- Push rod between a rocker and one shoulder of a toy robot. It slides straight up and down, 3.4 mm each way. One design must fit both sides: 200,000 a year.
- Datum: the hip axis; heights on the link's own centre line, at mid-stroke; y points back.
- Guides: two fixed studs, 4.4 mm across, at heights 18 and 28. A washer on the upper one leaves 2.3 mm for the link's thickness, from y = 10 to 12.3.
- Behind the top: a fixed rib on the centre line, at y = 12.4, from height 37 up. It backs the link when an arm is forced down, so that the shoulder's pin stays in its hold.
- Below: a 3 mm rocker pin at height −5, which wanders up to 0.75 mm sideways.
- Above: a 2.6 mm pin, lying crosswise, on an 8 mm lever of the shoulder shaft. The shaft is at height 39, y = 0. The pin is at height 40.3 at mid-stroke and moves between y = 6.5 and 8.
- Force: up to 8 N, both ways.
- Greased, indoor. The studs are ABS; both pins are acetal.

The link is a 2 mm flat bar, 4.4 mm wide, with a feature for each neighbour. One long slot, 4.65 mm wide, runs on both studs. It allows 3.6 mm each way, a little more than the stroke, and has 1.8 mm walls beside it.

The lower eye is 3.2 mm high but 5.2 mm wide, so the rocker's pin can wander sideways without pushing the link against its guides.

At the top, two jaws reach forward to y = 5 with 2.8 mm between them. The shoulder's pin travels in an arc, so an open fork suits it better than a hole, and the jaws still cover the pin at its foremost point. Each is 1.9 mm thick; 8 N at 3.5 mm gives 11 MPa.

Acetal slides well on the ABS studs. Both pins are acetal too, a pair that squeaks and wears when dry, so these two joints depend on the grease. The outline is symmetrical about its centre line, so one injection mould serves left and right.

The part in FreeCAD (millimetres):

```python
"""Arm link. About the line of its slide, at the middle of its stroke."""

import math
import FreeCAD as App
import Part
from FreeCAD import Vector

PLAY = 0.2  # in running fits
LEG_Y = 4.8
LEG_T = 8
LEG_BACK = LEG_Y + LEG_T / 2
HIP_PLATE_Y, HIP_PLATE_T, PLATE_T = LEG_BACK + 0.3, 3, 2
LINK_BACK = HIP_PLATE_Y + HIP_PLATE_T
LINK_Y = LINK_BACK - PLATE_T
ROCKER_PIN_Z = -5
ROCKER_PIN = 3
LINK_POSTS = (18, 28)
LINK_TRAVEL = 3.6
SHOULDER_Z = 39
HUB_PIN = 2.6
FORK_RISE = 1.3
JAW_Y = 5


def rectangle(u, v, width, height, radius=0):
    return [(u + i * width / 2, v + j * height / 2, radius) for i, j in ((1, -1), (1, 1), (-1, 1), (-1, -1))]


def polar(radius, angle, about=(0, 0)):
    return about[0] + radius * math.cos(math.radians(angle)), about[1] + radius * math.sin(math.radians(angle))


def bearing(a, b):
    return math.degrees(math.atan2(b[1] - a[1], b[0] - a[0]))


def oblong(a, b, width):
    """A round-ended bar or slot whose ends are centred on a and b."""
    way = bearing(a, b)
    return [(*polar(width / math.sqrt(2), way + turn, end), width / 2 - 0.02) for end, turn in ((b, -45), (b, 45), (a, 135), (a, 225))]


def profile(outline, y, inset=0):
    """The wire of a square-cornered (x, z) outline at y, with every side moved inward by inset."""
    corners = [Vector(p[0], y, p[1]) for p in outline]
    turns = []
    for k, corner in enumerate(corners):
        come = (corner - corners[k - 1]).normalize()
        go = (corners[(k + 1) % len(corners)] - corner).normalize()
        inward = go - come
        tip = corner + inward * inset
        radius = outline[k][2]
        middle = tip + inward * (radius * (1 - math.sqrt(0.5)))
        turns.append((tip - come * radius, middle, tip + go * radius, radius))
    edges = []
    for k, (start, middle, end, radius) in enumerate(turns):
        edges.append(Part.LineSegment(turns[k - 1][2], start).toShape())
        if radius:
            edges.append(Part.Arc(start, middle, end).toShape())
    return Part.Wire(edges)


def pad(outline, y0, y1):
    """An (x, z) outline drawn along Y."""
    return Part.Face(profile(outline, y0)).extrude(Vector(0, y1 - y0, 0))


def tapered(outline, y0, y1, draft, inset=0):
    """An (x, z) outline drawn along Y; it narrows toward y1."""
    lean = abs(y1 - y0) * math.tan(math.radians(draft))
    return Part.makeLoft([profile(outline, y0, inset), profile(outline, y1, inset + lean)], True, True)


LINK_STUD = 4.4

fork, gap, jaw = SHOULDER_Z + FORK_RISE, HUB_PIN + PLAY, 1.9
low, high = (0, LINK_POSTS[0] - LINK_TRAVEL), (0, LINK_POSTS[1] + LINK_TRAVEL)
eye = (-1, ROCKER_PIN_Z), (1, ROCKER_PIN_Z)

link = pad(rectangle(0, (fork + gap / 2 + jaw + ROCKER_PIN_Z) / 2, 4.4, fork + gap / 2 + jaw - ROCKER_PIN_Z), LINK_Y, LINK_BACK)
link = link.fuse(pad(oblong(low, high, LINK_STUD + 3.8), LINK_Y, LINK_BACK))
link = link.cut(pad(oblong(low, high, LINK_STUD + PLAY + 0.05), LINK_Y, LINK_BACK))
link = link.fuse(pad(oblong(*eye, ROCKER_PIN + 3.4), LINK_Y, LINK_BACK))
link = link.cut(pad(oblong(*eye, ROCKER_PIN + PLAY), LINK_Y, LINK_BACK))
for way in (1, -1):  # the jaws for the shoulder hub's pin
    outline = rectangle(0, fork + way * (gap + jaw) / 2, 4.4, jaw)
    link = link.fuse(tapered(outline, LINK_Y, JAW_Y + 0.4, 0.5))
    link = link.fuse(tapered(outline, JAW_Y + 0.4, JAW_Y, 40, 0.04))

result = link.removeSplitter()
Part.show(result)
```
